The wheel side of a small gear motor is closed by this lid, between a flat seam and a plate 9.4 mm above it. Along x from the output axis, a 5.5 mm shaft comes out at 0 with up to 42 N of side load from the wheel, above a gear 17.3 mm across that ends 7.95 mm above the seam; a 2 mm pin at 11.25 reaches 10 mm up, where the plate has an 8 x 4.5 mm slot, and carries a gear 14.6 mm across up to 5.1 mm above the seam, with a 7.3 mm pinion on top that ends at 7.95 mm. Below the output gear, on the same axis, one 18.9 mm across reaches 1.3 mm above the seam. M3 screws pass through at 20.4, y ±8.75, a 20 mm motor with flats 15 mm apart starts at 26, its axis in the seam, with a 6 mm bush from 24.4 and a 5.7 mm pinion from 16.5 to 20.5. It is held by a strap hooked at 30.5, under a second slot in the plate, 4 mm along x and 6.5 mm across, centred at 32. The lower half offers 1.7 mm sockets 3 mm deep at -8.4, y ±8.4, and 1.75 mm pilot holes 8.1 mm deep at 22.8, y ±4.8. Rooms are dry, and 6,000 are needed a year.

The lid is also the main bearing for the wheel. Its wall is 1.3 mm thick round a 5.7 mm bore, of which the lead-in takes 0.3 mm, so 42 N gives 42 / (5.7 × 1.0) = 7.4 MPa, and only during a knock. ABS carries that without a separate bush, and one moulding forms bore, pin socket and motor cradle together.

The floor is 8.1 mm above the seam, which leaves the gears 0.15 mm of end play. The pin goes higher than the outer face, so a 4 mm boss covers its end and stands in the plate's slot.

Two 1.6 mm pegs, 2 mm long, line the lid up with the lower half. The plate lies flat on the lid, so the heads of the two 2.2 x 13 mm tapping screws sink into counterbores of 4.4 mm, 2 mm deep. The screws then reach 5.6 mm into their pilot holes. Walls have 1° of draft, and the bore and socket mouths on the gear side have 0.3 mm lead-ins. The strap's hook leans 0.2 mm the other way, against the mould's opening, so the mould needs a slide there that draws out along y.

The model, in CadQuery:

```python
"""Gearbox cover."""

import cadquery as cq

M3_CLEAR = 3.2
DRAFT, FIT_DRAFT = 1, 0.6  # walls; shafts and bores
PLAY = 0.2  # running fits between moulded pieces, on the diameter
CLOSE = 0.05  # steel pins and shafts in their seats, on the diameter
END_PLAY = 0.1
BOX_T, BOX_W, BOX_R = 18.8, 22.4, 4.5
BOX_END = 26
BOX_WALL, BOX_EDGE = 1.3, 0.4
BOX_FLOOR = BOX_T / 2 - BOX_WALL
NECK_END, NECK_D, NECK_T = 37, 22.2, 17.4
LUG, LUG_T, LUG_R, LUG_HOLE = 5, 3, 1, 2
FIX_AT, FIX_PITCH = 20.4, 17.5
FIX_HOLES = [(FIX_AT, side * FIX_PITCH / 2) for side in (1, -1)]
BOSS_D, BOSS_H = 4, 2
HOOK_AT, HOOK_L, HOOK_W, HOOK_H, HOOK_LAND, HOOK_UNDERCUT = 32, 3, 3.6, 1, 1, 0.2
GEAR_ROOM_W, GEAR_ROOM_END, GEAR_ROOM_R = 19.8, 19.2, (9.5, 8.5)
PINION_ROOM_W, PINION_ROOM_END = 6.4, 21
ROTOR_WAY = 3
CASE_SCREWS = [(22.8, side * 4.8) for side in (1, -1)]
CASE_CLEAR = 2.5
CASE_SINK = (4.4, 2)
PEGS, PEG_D, PEG_H = [(-8.4, side * 8.4) for side in (1, -1)], 1.6, 2
PIN_D = 2
PIN_L = 20
MODULE = 0.5
THIRD_PINION, OUTPUT = 12, 33  # teeth
PIN_AT = MODULE * (THIRD_PINION + OUTPUT) / 2
SHAFT_D = 5.5
LEAD_IN = 0.3
MOTOR_D, MOTOR_T, MOTOR_L = 20, 15, 25
CAN_L = 20
BUSH_D, BUSH_H = 6, 1.6


def flatted(diameter, flats):
    """A circle with two flats that face +y and -y."""
    return cq.Sketch().circle(diameter / 2).rect(2 * diameter, flats, mode="i")


def drafted_block(start, end, width, height, corners=(), angle=DRAFT):
    """Stands on z = 0 from start to end along x and narrows upward; corners are pairs of selector and radius."""
    outline = cq.Sketch().rect(end - start, width)
    for selector, radius in corners:
        outline = outline.reset().vertices(selector).fillet(radius)
    return (
        cq.Workplane("XY", origin=((start + end) / 2, 0, 0))
        .placeSketch(outline.reset())
        .extrude(height, taper=angle)
    )


def drafted_pins(points, diameter, height, angle=DRAFT):
    """Stand on z = 0, where they have that diameter, and narrow upward; a negative height hangs them below."""
    return cq.Workplane("XY").pushPoints(points).circle(diameter / 2).extrude(height, taper=angle)


def motor_cradle():
    """The room for the motor in a shell half, open toward +x."""
    return (
        cq.Workplane("YZ", origin=(BOX_END, 0, 0))
        .placeSketch(flatted(MOTOR_D + END_PLAY, MOTOR_T + END_PLAY))
        .extrude(2 * MOTOR_L)
        .intersect(drafted_block(BOX_END, BOX_END + MOTOR_L + 2, 2 * BOX_W, BOX_FLOOR, angle=FIT_DRAFT))
    )


def pin_socket():
    return cq.Workplane("XY", origin=(PIN_AT, 0, 0)).circle((PIN_D + CLOSE) / 2).extrude(PIN_L / 2 + END_PLAY)


def shell_half():
    """What base and cover share; each lies on its seam."""
    nose, flat = -BOX_W / 2, NECK_T / 2
    neck = (
        cq.Workplane("YZ", origin=(BOX_END - BOX_WALL, 0, 0))
        .placeSketch(flatted(NECK_D, NECK_T))
        .extrude(NECK_END)
        .intersect(drafted_block(0, NECK_END, 2 * BOX_W, BOX_T / 2))
    )
    block = (
        drafted_block(nose, BOX_END, BOX_W, BOX_T / 2, [("<X", BOX_R)])
        .faces(">Z")
        .edges()
        .fillet(BOX_EDGE)
    )
    boss = drafted_pins([(PIN_AT, 0)], BOSS_D, BOSS_H).translate((0, 0, BOX_T / 2))
    lug = drafted_block(nose - LUG, nose + BOX_WALL, LUG, LUG_T / 2, [("<X", LUG_R)])
    # undercut hook for the strap, with a ramp toward the motor; its tip stands in the plate's slot
    catch = HOOK_AT - HOOK_L / 2
    hook = (
        cq.Workplane("XZ")
        .polyline([(catch, flat), (catch + HOOK_L, flat), (catch + HOOK_LAND, flat + HOOK_H), (catch - HOOK_UNDERCUT, flat + HOOK_H)])
        .close()
        .extrude(HOOK_W / 2, both=True)
    )
    shell = block.union(neck).union(boss).union(lug).union(hook)
    # room for the gears and the pinion
    room = (
        drafted_block(
            -GEAR_ROOM_W / 2, GEAR_ROOM_END, GEAR_ROOM_W, BOX_FLOOR,
            [("<X", GEAR_ROOM_R[0]), (">X", GEAR_ROOM_R[1])],
        )
        .faces(">Z")
        .edges()
        .fillet(BOX_EDGE)
    )
    shell = shell.cut(room)
    for end, width in ((PINION_ROOM_END, PINION_ROOM_W), (BOX_END - BOX_WALL + PLAY, ROTOR_WAY)):
        shell = shell.cut(drafted_block(0, end, width, BOX_FLOOR, [(None, BOX_WALL / 2)]))
    # cradle for the motor and its bush
    bush = (
        cq.Workplane("YZ", origin=(BOX_END - BUSH_H - END_PLAY, 0, 0))
        .circle((BUSH_D + END_PLAY) / 2)
        .extrude(CAN_L)
    )
    lug_hole = cq.Workplane("XY", origin=(nose - LUG / 2, 0, 0)).circle(LUG_HOLE / 2).extrude(LUG_T)
    return (
        shell.cut(motor_cradle())
        .cut(bush)
        .cut(lug_hole)
        .cut(drafted_pins(FIX_HOLES, M3_CLEAR + PLAY, BOX_T / 2, FIT_DRAFT))
    )


pegs = drafted_pins(PEGS, PEG_D, -PEG_H).faces("<Z").edges().chamfer(LEAD_IN)
shaft_bore = cq.Workplane("XY").circle((SHAFT_D + PLAY) / 2).extrude(BOX_T)
screw_sinks = (
    cq.Workplane("XY", origin=(0, 0, BOX_T / 2))
    .pushPoints(CASE_SCREWS)
    .circle(CASE_SINK[0] / 2)
    .extrude(-CASE_SINK[1])
)

cover = (
    shell_half()
    .union(pegs)
    .cut(shaft_bore)
    .cut(pin_socket())
    .cut(drafted_pins(CASE_SCREWS, CASE_CLEAR, BOX_T / 2, FIT_DRAFT))
    .cut(screw_sinks)
)
for x in (0, PIN_AT):
    cover = cover.edges(cq.selectors.NearestToPointSelector((x, 0, BOX_FLOOR))).chamfer(LEAD_IN)

result = cover
```
